A robot of up to 250 kg is lifted by a hoist ring that must stand above a thin plastic cover but pull on the aluminium beam below it. This part bridges the two: the beam's top face has an M12 thread, the cover's outer face lies 37.6 mm above it with a 32 mm hole on the same axis, and the ring's base is 34 mm across with an M12 bolt that reaches 52 mm below it. Tightening that bolt presses on the part with up to 30 kN, and the builder needs 60 a year.

The cover must never be squeezed, so the part has to be a little longer than the 37.6 mm under the ring. I make it 38 mm, which lifts the ring 0.4 mm clear of the plastic and leaves 14 mm of the bolt in the beam's thread.

It is a plain sleeve turned from 6061 bar. The bore is 13.5 mm, a free fit for M12. The outside is 29 mm, which leaves 1.5 mm all round in the cover's hole for shells that don't sit quite true. The edges have 0.5 mm chamfers, so the end faces run from 14.5 to 28 mm and bear on 451 mm². At 30 kN that is 67 MPa, about a quarter of what the alloy yields at. Steel would gain nothing here.

CAD program (FreeCAD, mm):

```python
"""Eye boss."""

import FreeCAD as App
import Part
from FreeCAD import Vector

CLEAR = {2.5: 2.9, 3: 3.4, 4: 4.5, 5: 5.5, 6: 6.6, 8: 9, 10: 11, 12: 13.5, 16: 17.5}
EYE_BOSS = 38

part = Part.makeCylinder(14.5, EYE_BOSS).cut(Part.makeCylinder(CLEAR[12] / 2, EYE_BOSS))
rims = [e for e in part.Edges if isinstance(e.Curve, Part.Circle)]
part = part.makeChamfer(0.5, rims)

result = part
Part.show(result)
```
